A sack clamp hangs from a rod end and turns by hand under it. The stem between them is yours.

Heights are from the underside of the thrust bearing:
- Bearing 51104, 20 mm bore, 35 mm outside, up to 10 mm. The clamp's cap rests on it.
- Bronze bush in the cap, 20 mm bore, its flange ending at 40 mm.
- Above comes the rod end, with a female M16 thread 28 mm deep.
- Below is a square space 65 mm wide. An 8 mm dowel hangs down into it from the cap, 27 mm from the axis, to -15 mm. The stem must stop the clamp's turn against it in both directions.

Load: 1.3 kN of pull, and 60 N m at the stops. It mustn't unscrew. Dusty, indoors; 300 a year.

Torque, not weight, governs this stem. At the stops 60 N m runs from its head up to the rod end, through an M16 thread with a cross hole. That section sees about 180 MPa in shear. Mild steel would yield near 136 and normalised C45 near 176, so the stem is cold-drawn C45, which holds to about 235.

It is turned from hexagon bar, 30 mm across flats. The 14 mm head carries the bearing. A hole through it holds a pressed 8 mm dowel, centred 7 mm below the bearing, where it meets the cap's dowel.

The 19.95 mm shank runs in the bush and ends in a shoulder at 40.6 mm. A washer and nut tighten on that shoulder and leave the clamp 0.6 mm of play to turn freely.

The M16 end is 36 mm long, enough for the washer, a thin nut and 25 mm in the rod end. A 5 mm cross hole, 65.6 mm up, takes a spring pin through both, so nothing can unscrew. It is drilled through stem and rod end together, once the nut is tight. Zinc plating protects it.

The model, in FreeCAD:

```python
"""Swivel stem."""

import math
import FreeCAD as App
import Part
from FreeCAD import Vector

THRUST_BEARING = dict(bore=20, od=35, width=10, ball=5.56, balls=13)  # 51104
BUSH_FLANGE = 3
RUN_FIT = 0.05
GRIP = dict(bore=63, stroke=160, body=281, cap=40.5, square=75, pitch=56.5, screw=8, collar=45, nose=27, rod=20, out=37, thread=16, thread_l=32, rear_port=-90)  # the clamp's air cylinder, below the stem; only its body's length is used here, and it cancels out in STEM_GRIP
SPACER_L, SWIVEL_CAP_H = 145, 30
THRUST_RECESS = 3
STEM_FLOAT = 0.6
STEM_HEAD_H = 14
STEM_PIN = 5
STEM_PIN_Z = 14
STOP_D = 8
DOWEL_FIT = 0.03  # off the hole
JAM_NUT_H = 8
SWIVEL_CAP_Z = GRIP["body"] + SPACER_L
STEM_Z = SWIVEL_CAP_Z + THRUST_RECESS - THRUST_BEARING["width"]
STEM_GRIP = SWIVEL_CAP_Z + SWIVEL_CAP_H + BUSH_FLANGE + STEM_FLOAT - STEM_Z
WASHER = {10: (10.5, 18, 1.6), 12: (13, 24, 2.5), 16: (17, 30, 3)}  # M10 to ISO 7092, the others to ISO 7089
PINS = {
    "stem": dict(d=THRUST_BEARING["bore"], grip=STEM_GRIP, thread=16, pitch=2, thread_l=36, flats=30),
}


def half_section(profile):
    """A turned outline, given as (diameter, z)."""
    points = [Vector(d / 2, 0, z) for d, z in profile]
    return Part.Face(Part.makePolygon(points + points[:1]))


def hexagon(flats):
    radius = flats / 2 / math.cos(math.radians(30))
    points = [Vector(radius * math.cos(math.radians(a)), radius * math.sin(math.radians(a)), 0) for a in range(0, 360, 60)]
    return Part.Face(Part.makePolygon(points + points[:1]))


def thread_relief(pitch):
    return math.ceil(1.5 * pitch)


def threaded_end(d, pitch, shoulder, end):
    """Relief, thread and chamfer from a shoulder to the end of a pin, as (diameter, z)."""
    root, relief = round(d - 1.5 * pitch, 1), thread_relief(pitch)
    return [(root, shoulder), (root, shoulder + relief), (d, shoulder + relief), (d, end - (d - root) / 2), (root, end)]


def pin_profile(d, grip, thread, pitch, thread_l, flats):
    """From under the head. The nut seats on the shoulder, so what turns on the shank isn't squeezed."""
    return [(d - RUN_FIT, 0), (d - RUN_FIT, grip - 0.5), (d - RUN_FIT - 1, grip), *threaded_end(thread, pitch, grip, grip + thread_l)]


def headed_pin(sizes, head):
    profile, flats = pin_profile(**sizes), sizes["flats"]
    axis = (Vector(0, 0, 0), Vector(0, 0, 1), 360)
    pin = hexagon(flats).extrude(Vector(0, 0, -head))
    pin = pin.common(half_section([(0, -head), (flats - 1, -head), (flats + 7, 2 - head), (flats + 7, 0), (0, 0)]).revolve(*axis))
    shank = half_section([(0, 0), *profile, (0, profile[-1][1])]).revolve(*axis)
    return pin.fuse(shank).removeSplitter()


STEM_PIN_AT = STEM_GRIP + WASHER[16][2] + JAM_NUT_H + STEM_PIN_Z

stem = headed_pin(PINS["stem"], STEM_HEAD_H)
reach = PINS["stem"]["flats"]
for d, z in ((STOP_D - DOWEL_FIT, -STEM_HEAD_H / 2), (STEM_PIN, STEM_PIN_AT)):
    stem = stem.cut(Part.makeCylinder(d / 2, 2 * reach, Vector(0, -reach, z), Vector(0, 1, 0)))

result = stem
Part.show(result)
```
